- Lies inside a prosthetic socket of sintered nylon and spreads the pull of the screws that clamp the socket to the ankle joint.
- Datum: the nylon seat under the plate, centre of the screws.
- Screws: four M6 on a 36 mm square, from below. Tips end 7.5 mm above the seat; 2.5 kN each.
- The seat has a 30.4 mm hole, centred 5 mm to the left of the datum. Nylon creeps: keep the pressure under about 8 MPa.
- A locking pin passes through, in a 10 mm channel that leans: its centre is up to 5.7 mm off the datum.
- The socket is about 79 mm across here, its centre 5 mm to the left of the datum.
- Sweat. Walking swings the load at every step. 5 a year.

The screws end in this plate, so it needs thread rather than thickness for its own sake: 8 mm of 7075-T6 takes all 7.5 mm of each screw. It is milled and anodised.

The outline starts as a 62 mm circle. A full circle would leave the nylon only 39.5 − 5 − 31 = 3.5 mm thick on the right, so that side is cut flat at 23.5 mm from the datum, which leaves 11 mm there. The right-hand corners stay thinner: 39.5 − 34.6 = 4.9 mm, and only about 3 mm at the rear one, where the socket's lean and taper bring its outside closer. That corner is the weak spot: look there for cracks at each fitting. Corners of 8 mm radius keep 2.3 mm of metal or more outside each thread.

With the holes taken off, some 1,650 mm² rest on the nylon: 10,000 N / 1,650 = 6.1 MPa on average. But the seat's hole lies to the left of the screws' centre, so with a left flat at 23.5 mm too, the pressure would rise to about 8.8 MPa at the left edge, some 10% too much. The left flat therefore lies 3 mm further out, at 26.5 mm from the datum, and the edge sees about 6.6 MPa. The nylon is still 39.5 + 5 − 26.5 = 18 mm thick on that side. The socket's designer is asked to move the left flat of the recess out by the same 3 mm, and that of the nylon floor which fills the recess above the plate. The lower edge has a 1 mm chamfer, so that the seat's corner can be rounded and doesn't start a crack. The middle hole is 22 mm, since the leaning channel needs a radius of 5.7 + 5 = 10.7 mm.

CAD program (FreeCAD, mm):

```python
"""Socket plate. Four long screws draw it down on its seat, and so clamp the socket's whole neck to the ankle joint, at about 6.1 MPa on average on the seat.
The seat is z = 0; x is forward and y to the left.
Nothing stops them short: they are set to 3 N m, and taken up again at each fitting"""

import math

import FreeCAD as App
import Part
from FreeCAD import Vector

ADAPTER_SQUARE = 36
PLATE_D = 62
PLATE_W = 50
PLATE_SHIFT = 1.5  # of both flats to the left, where the seat's hole takes away bearing area
PLATE_T = 8
PLATE_R = 8
PLATE_EDGE = 1
PLATE_HOLE = 22


def square_of(side, about=(0, 0)):
    return [(about[0] + i * side / 2, about[1] + j * side / 2) for i in (-1, 1) for j in (-1, 1)]


def rods(points, d, z0, z1):
    return [Part.makeCylinder(d / 2, abs(z1 - z0), Vector(x, y, min(z0, z1))) for x, y in points]


def plate_corner(i, j):
    """The start, middle and end of a corner's arc, from the round to the flat"""
    cy = PLATE_SHIFT + j * (PLATE_W / 2 - PLATE_R)
    cx = i * math.sqrt((PLATE_D / 2 - PLATE_R) ** 2 - cy ** 2)
    centre = Vector(cx, cy, 0)
    radial = Vector(cx, cy, 0).normalize()
    out = Vector(0, j, 0)
    middle = (radial + out).normalize()
    return [centre + direction * PLATE_R for direction in (radial, middle, out)]


def plate_outline():
    edges = []
    for side in (1, -1):
        a = plate_corner(side, side)
        b = plate_corner(-side, side)
        c = plate_corner(-side, -side)
        edges += [
            Part.Arc(a[0], a[1], a[2]).toShape(),
            Part.LineSegment(a[2], b[2]).toShape(),
            Part.Arc(b[2], b[1], b[0]).toShape(),
            Part.Arc(b[0], Vector(-side * PLATE_D / 2, 0, 0), c[0]).toShape(),
        ]
    return Part.Face(Part.Wire(edges))


socket_plate = plate_outline().extrude(Vector(0, 0, PLATE_T))
socket_plate = socket_plate.makeChamfer(PLATE_EDGE, [e for e in socket_plate.Edges if e.CenterOfMass.z < 0.01])
socket_plate = socket_plate.cut(rods([(0, 0)], PLATE_HOLE, 0, PLATE_T))
socket_plate = socket_plate.cut(rods(square_of(ADAPTER_SQUARE), 6, 0, PLATE_T))

result = socket_plate
Part.show(result)
```
